We need the sealed backbone of a sewer crawler's drive module, ten a year. It holds a 90 × 120 mm motor board and joins two axle housings to the frame.

Datum: centre of the underside; x across, y along, z up.
- End brackets bear at y = ±275, with 11 mm holes at x = 0 and ±55, z = 110, and at x = ±55, z = 51.
- Bumper blocks on the same faces take M8 at x = ±18, z = 14.
- Axle housings seal against the underside around 25 mm cable ports at y = ±175. Their M8 threads are at x = ±33, y = ±117 and ±233.
- A 16 mm socket stem enters one end at z = 69, an M8 test valve the other.
- A frame beam crosses 133 mm above the datum; a 10 mm lid must fit below it.

A load of 1,080 N, somewhat over half the weight of the 180 kg crawler, may bear at mid-length. It works under sewage and is tested at 0.3 bar.

The brackets fix the length at 550 mm. I make the box 144 mm wide and 122 high, so the lid clears the beam by 1 mm.

Ten a year don't pay for a casting pattern, so it is milled from 6061-T6, with 11 mm pocket corners. As a beam it hardly works: 1,080 × 550 / 4 = 149 N m gives about 2 MPa. Sealing and threads set the walls instead.

The sides are 16 mm thick at the rim, to hold a groove for 3 mm cord and, outside it, the M5 lid screws. Lower down, four 10 mm recesses thin them to 6 mm and save about 1.8 kg. The ends are 26 mm, because a 17.5 mm deep M10 thread with its drill point must not break into the dry space. The 10 mm floor takes the board's blind M3 threads.

CAD program (build123d, mm):

```python
"""Driver box."""

from build123d import *

X = Vector(1, 0, 0)
Y = Vector(0, 1, 0)
Z = Vector(0, 0, 1)
BOTH, CUT = (1, -1), Mode.SUBTRACT


def grid(us, vs):
    return [(u, v) for u in us for v in vs]


def pm(*values):
    return [s * v for v in values for s in BOTH]


PITCH = {3: 0.5, 4: 0.7, 5: 0.8, 6: 1, 8: 1.25, 10: 1.5, 12: 1.75}
CORE = {3: 2.5, 4: 3.3, 5: 4.2, 6: 5, 8: 6.8, 10: 8.5, 12: 10.2}
CLEAR = {3: 3.4, 4: 4.5, 5: 5.5, 6: 6.6, 8: 9, 10: 11, 12: 13.5}
GROOVE = {1.5: (2, 1.15), 2: (2.8, 1.5), 3: (4.2, 2.3)}  # O-ring cord: width and depth of its face groove
LARGE_STEM = 16
VALVE_STEM = 8
WHEEL_R = 100
TUB_H = 42
WALL = 16
LID_T = 10
SCREW_INSET = 6
CORD_INSET = 12.5
PORT_Y = 175
PORT_D = 25
PORT_SCREWS = grid(pm(33), pm(58))
BOX_X, BOX_Y, BOX_H, BOX_END, BOX_FLOOR = 72, 275, 122, 26, 10
BOX_Z = WHEEL_R + TUB_H + LID_T
BOX_SCREWS = grid(pm(BOX_X - SCREW_INSET), pm(78, 232)) + grid(pm(28), pm(BOX_Y - BOX_END + WALL - SCREW_INSET))
BOX_RECESS = ((20, 215), (16, 100), 10)
BRACKET_TOP_Z = 299
BRACKET_BOX = grid((-55, 0, 55), [-37]) + grid(pm(55), [-96])
BRACKET_PLUG = -78
BLOCK_H = 28
BLOCK_SCREWS = pm(18)
BOARD_INSET = 4.5
DRIVE_BOARD = (90, 120, {"supply": (0, -50), "motor 1": (-24, -36), "motor 2": (24, -36), "motor 3": (-24, 48), "motor 4": (24, 48)})


def across(axis, at):
    return {"X": Plane.YZ.offset(at), "Y": Plane.XZ.offset(-at), "Z": Plane.XY.offset(at)}[axis]


def spots(axis, at, points):
    return [across(axis, at).from_local_coords(p) for p in points]


def pull(sketch, axis, span, mode):
    extrude(sketch.sketch, amount=span[1] - span[0], dir={"X": X, "Y": Y, "Z": Z}[axis], mode=mode)


def block(axis, span, u, v, r=0, mode=Mode.ADD):
    u, v = [(-s, s) if isinstance(s, (int, float)) else sorted(s) for s in (u, v)]
    with BuildSketch(across(axis, span[0])) as sketch:
        with Locations((sum(u) / 2, sum(v) / 2)):
            RectangleRounded(u[1] - u[0], v[1] - v[0], r) if r else Rectangle(u[1] - u[0], v[1] - v[0])
    pull(sketch, axis, span, mode)


def disc(axis, span, d, points=((0, 0),), mode=Mode.ADD, bore=0):
    with BuildSketch(across(axis, span[0])) as sketch:
        with Locations(*points):
            Circle(d / 2)
            if bore:
                Circle(bore / 2, mode=CUT)
    pull(sketch, axis, span, mode)


def holes(points, out, d, depth):
    """out points away from the face that they enter."""
    with Locations(*[Plane(p, z_dir=out).location for p in points]):
        Cylinder(d / 2, depth, align=(Align.CENTER, Align.CENTER, Align.MAX), mode=CUT)


def tapped(points, out, m, depth):
    """A blind thread, drilled two pitches deeper."""
    holes(points, out, m, depth)
    holes(points, out, CORE[m], depth + 2 * PITCH[m])


def cord_groove(axis, face, way, size, cord, centre=(0, 0)):
    """size: half width, half length and corner radius of the cord's centre line, or its diameter."""
    width, depth = GROOVE[cord]
    span = sorted((face, face - way * depth))
    if isinstance(size, (int, float)):
        return disc(axis, span, size + width, [centre], CUT, size - width)
    with BuildSketch(across(axis, span[0])) as sketch:
        with Locations(centre):
            RectangleRounded(2 * size[0] + width, 2 * size[1] + width, size[2] + width / 2)
            RectangleRounded(2 * size[0] - width, 2 * size[1] - width, size[2] - width / 2, mode=CUT)
    pull(sketch, axis, span, CUT)


def board_holes(board):
    return grid(pm(board[0] / 2 - BOARD_INSET), pm(board[1] / 2 - BOARD_INSET))


def shifted(points, du, dv):
    return [(u + du, v + dv) for u, v in points]


BOX_CORD = (BOX_X - CORD_INSET, BOX_Y - BOX_END + WALL - CORD_INSET, 15)

row = BRACKET_TOP_Z - BOX_Z
with BuildPart() as p:
    block("Z", (0, BOX_H), BOX_X, BOX_Y, 4)
    block("Z", (BOX_FLOOR, BOX_H), BOX_X - WALL, BOX_Y - BOX_END, 11, CUT)
    cord_groove("Z", BOX_H, 1, BOX_CORD, 3)
    tapped(spots("Z", BOX_H, BOX_SCREWS), Z, 5, 9)
    tapped(spots("Z", BOX_FLOOR, board_holes(DRIVE_BOARD)), Z, 3, 6)
    for s in BOTH:
        for t in BOTH:
            block("X", sorted((s * BOX_X, s * (BOX_X - BOX_RECESS[2]))), [t * y for y in BOX_RECESS[0]], BOX_RECESS[1], 12, CUT)
        holes([(0, s * PORT_Y, 0)], -Z, PORT_D, BOX_FLOOR)
        holes(spots("Z", 0, shifted(PORT_SCREWS, 0, s * PORT_Y)), -Z, CLEAR[8], BOX_FLOOR)
        tapped(spots("Y", s * BOX_Y, shifted(BRACKET_BOX, 0, row)), Y * s, 10, 17.5)
        tapped(spots("Y", s * BOX_Y, grid(BLOCK_SCREWS, [BLOCK_H / 2])), Y * s, 8, 17)
    holes([(0, -BOX_Y, row + BRACKET_PLUG)], -Y, LARGE_STEM, BOX_END)
    holes([(0, BOX_Y, row + BRACKET_PLUG)], Y, VALVE_STEM, BOX_END)

result = p.part
```
